Between a robot hand's wrist link and the plate under its palm sits this bracket, 200 a year. From the centre of its underside (x to the thumb, y to the back of the hand), the link's top is 7 mm wide in x, with M3 threads at y = -6, 1 and 6.7 mm and 2 mm pins at y = -2.5 and 10.5; the palm's plate lies at z = 22 with M3 threads at (±21, ±7.5) and 2 mm pins at (±21, 0), and four screw heads, 5.7 mm across and 1.7 mm high, hang from it at (±10.3, ±7). A flat cable plug needs a way of 15 x 4.5 mm up through it at x = 25.6, its cable then stays there at y = -3 in a grommet 5.5 mm across, the palm's foot above is 64.6 x 32 mm and sets the outline, and a payload of 98 N acts in any direction 85 mm above the underside and 35 mm in front of its centre.

The sideways payload is the hard case, because the link is only 7 mm wide. It pries with 98 x 85 / 3.5 = 2,380 N, about 790 N for each of three M3 screws. Their heads stand on a tongue 8 mm wide and 5.7 mm high. The twist about z goes mainly into the two pins.

The tongue runs back into a wider ledge and a 3 mm bar that joins two cheeks. In front of the bar the middle is open, which gives a key access to the link's screws and clears the heads that hang from the palm's plate. The bar itself is 16.3 mm high and ends 4 mm below them.

The cheeks carry the load up to the four outer screws. They are hollow from below, with walls of 1.5 mm, 2.6 mm at the back, under a 3 mm top flange with the plug's slot. That slot has square ends: with round ones, a slot 15 mm long is 4.5 mm wide over only 10.5 of the 15 mm that the plug needs, and a flat plug's corners catch. It is 16 mm long, so that its own corners, of 0.5 mm radius, lie beyond the plug's; that leaves 0.75 mm of metal beside the screw holes. The heads of the two right screws, 5.5 mm across, reach 0.4 mm over the slot, so the plug must go up through the bracket before these screws go in. The whole is 64 x 26 x 22 mm, milled from 7075-T6 and anodised. The right cheek has a step with a rounded upper edge.

The model, in CadQuery:

```python
"""Wrist bracket."""

import math
import cadquery as cq

SMALL_R = 2.1
WIDE_R = 3.1
LEAD = 0.3  # lead-in of bores
DOWEL_D = 2
HEEL = (22, 26.5)
PIN_IN, PIN_SLIP = 3.2, 0.05  # a locating pin is driven so far into one piece, and has that play in the other
GAP = 0.3
BRACKET_HALF, BRACKET_DEEP, BRACKET_R, BRACKET_IN, BRACKET_WALL, BRACKET_BACK, BRACKET_FLANGE, BRACKET_BAR = 32, 13, 10, 17.5, 1.5, 2.6, 3, 16.3
TONGUE_W, TONGUE_H, LEDGE_Y, BAR_Y, BRACKET_STEP, STEP_R, BRACKET_BEVEL = 8, 5.7, 6, 10, (13.5, 12), 3.5, 0.5
LINK_SCREWS = (-6, 1, 6.7)
LINK_PINS = (-2.5, 10.5)
BRACKET_X = 21
BRACKET_SCREWS = [(x, y) for x in (-BRACKET_X, BRACKET_X) for y in (-7.5, 7.5)]
HARNESS = (25.6, -3)
HARNESS_HOLE = 5.5
PLUG_SLOT = (4.5, 15)
PLUG_CORNER = 0.5  # the slot's corners, which lie beyond the plug's ends


def outline(plane, corners):
    """Draws a polygon on a workplane; a third number rounds that corner (any but the first)."""
    points = [cq.Vector(*c[:2]) for c in corners]
    drawn = plane.moveTo(*corners[0][:2])
    for k, c in enumerate(corners[1:], 1):
        p = points[k]
        if len(c) > 2:
            a, b = (points[k - 1] - p).normalized(), (points[(k + 1) % len(points)] - p).normalized()
            half = a.getAngle(b) / 2
            reach = c[2] / math.tan(half)
            start, end = p + a * reach, p + b * reach
            middle = p + (a + b).normalized() * (c[2] / math.sin(half) - c[2])
            drawn = drawn.lineTo(start.x, start.y).threePointArc((middle.x, middle.y), (end.x, end.y))
        else:
            drawn = drawn.lineTo(p.x, p.y)
    return drawn.close()


top, wall = HEEL[0], BRACKET_WALL
bracket = (
    cq.Workplane("XY")
    .rect(2 * BRACKET_HALF, 2 * BRACKET_DEEP)
    .extrude(top)
    .edges("|Z")
    .fillet(BRACKET_R)
)

side = [(BRACKET_IN, -20), (BRACKET_IN, wall - BRACKET_DEEP), (BRACKET_HALF - wall, wall - BRACKET_DEEP, BRACKET_R - wall), (BRACKET_HALF - wall, BRACKET_DEEP - BRACKET_BACK, BRACKET_R - wall),
        (BRACKET_IN, BRACKET_DEEP - BRACKET_BACK, WIDE_R), (BRACKET_IN - 4, LEDGE_Y), (TONGUE_W / 2, LEDGE_Y, WIDE_R), (TONGUE_W / 2, -20)]
pocket = outline(cq.Workplane("XY"), side).extrude(top - BRACKET_FLANGE)
bracket = bracket.cut(pocket).cut(pocket.mirror("YZ"))

for right, floor in ((BRACKET_STEP[0], TONGUE_H), (BRACKET_IN, BRACKET_STEP[1])):
    bracket = bracket.cut(
        cq.Workplane("XY", origin=(-BRACKET_IN, -20, floor))
        .box(right + BRACKET_IN, BAR_Y + 20, top, centered=False)
        .edges("|Z")
        .fillet(SMALL_R)
    )

# rounds the step's upper edge
x, z = BRACKET_STEP
step = [(x - 5, TONGUE_H), (x, TONGUE_H, SMALL_R), (x, z, STEP_R), (BRACKET_IN, z), (x, z + 2), (x - 5, z + 2)]
bracket = bracket.cut(outline(cq.Workplane("XZ", origin=(0, BAR_Y, 0)), step).extrude(BAR_Y))

bracket = bracket.cut(
    cq.Workplane("XY", origin=(-BRACKET_IN, 0, BRACKET_BAR))
    .box(2 * BRACKET_IN, 20, 30 - BRACKET_BAR, centered=False)
)

# the tongue's round end
bracket = bracket.cut(
    cq.Workplane("XY")
    .moveTo(-5, -20)
    .lineTo(5, -20)
    .lineTo(5, LINK_SCREWS[0])
    .lineTo(TONGUE_W / 2, LINK_SCREWS[0])
    .threePointArc((0, LINK_SCREWS[0] - TONGUE_W / 2), (-TONGUE_W / 2, LINK_SCREWS[0]))
    .lineTo(-5, LINK_SCREWS[0])
    .close()
    .extrude(TONGUE_H)
)
bracket = bracket.edges("<Z").chamfer(BRACKET_BEVEL)

# screws and locating pins of the link
bracket = bracket.cut(
    cq.Workplane("XY").pushPoints([(0, y) for y in LINK_SCREWS]).circle(3.2 / 2).extrude(TONGUE_H)
)
r, mouth = (DOWEL_D + PIN_SLIP) / 2, DOWEL_D / 2 + LEAD
pin_seat = (
    cq.Workplane("XZ")
    .polyline([(0, 0), (mouth, 0), (r, mouth - r), (r, PIN_IN), (0, PIN_IN + 0.36 * r)])
    .close()
    .revolve(360, (0, 0, 0), (0, 1, 0))
)
for y in LINK_PINS:
    bracket = bracket.cut(pin_seat.translate((0, y, 0)))

# screws and locating pins of the flange
bracket = (
    bracket.copyWorkplane(cq.Workplane("XY", origin=(0, 0, top)))
    .pushPoints(BRACKET_SCREWS)
    .hole(3.2, BRACKET_FLANGE)
)
bracket = (
    bracket.copyWorkplane(cq.Workplane("XY", origin=(0, 0, top)))
    .pushPoints([(BRACKET_X, 0), (-BRACKET_X, 0)])
    .cskHole(DOWEL_D + PIN_SLIP, DOWEL_D + 2 * LEAD, 90, depth=BRACKET_FLANGE)
)

# slot for the plug, hole for the harness
flange = cq.Workplane("XY", origin=(0, 0, top - BRACKET_FLANGE))
plug = (
    flange.center(HARNESS[0], 0)
    .rect(PLUG_SLOT[0], PLUG_SLOT[1] + 2 * PLUG_CORNER)
    .extrude(BRACKET_FLANGE)
    .edges("|Z")
    .fillet(PLUG_CORNER)
)
harness = (
    cq.Workplane("XY", origin=(*HARNESS, top - BRACKET_FLANGE))
    .circle((HARNESS_HOLE + GAP) / 2)
    .extrude(BRACKET_FLANGE)
)
bracket = bracket.cut(plug).cut(harness)

result = bracket
```
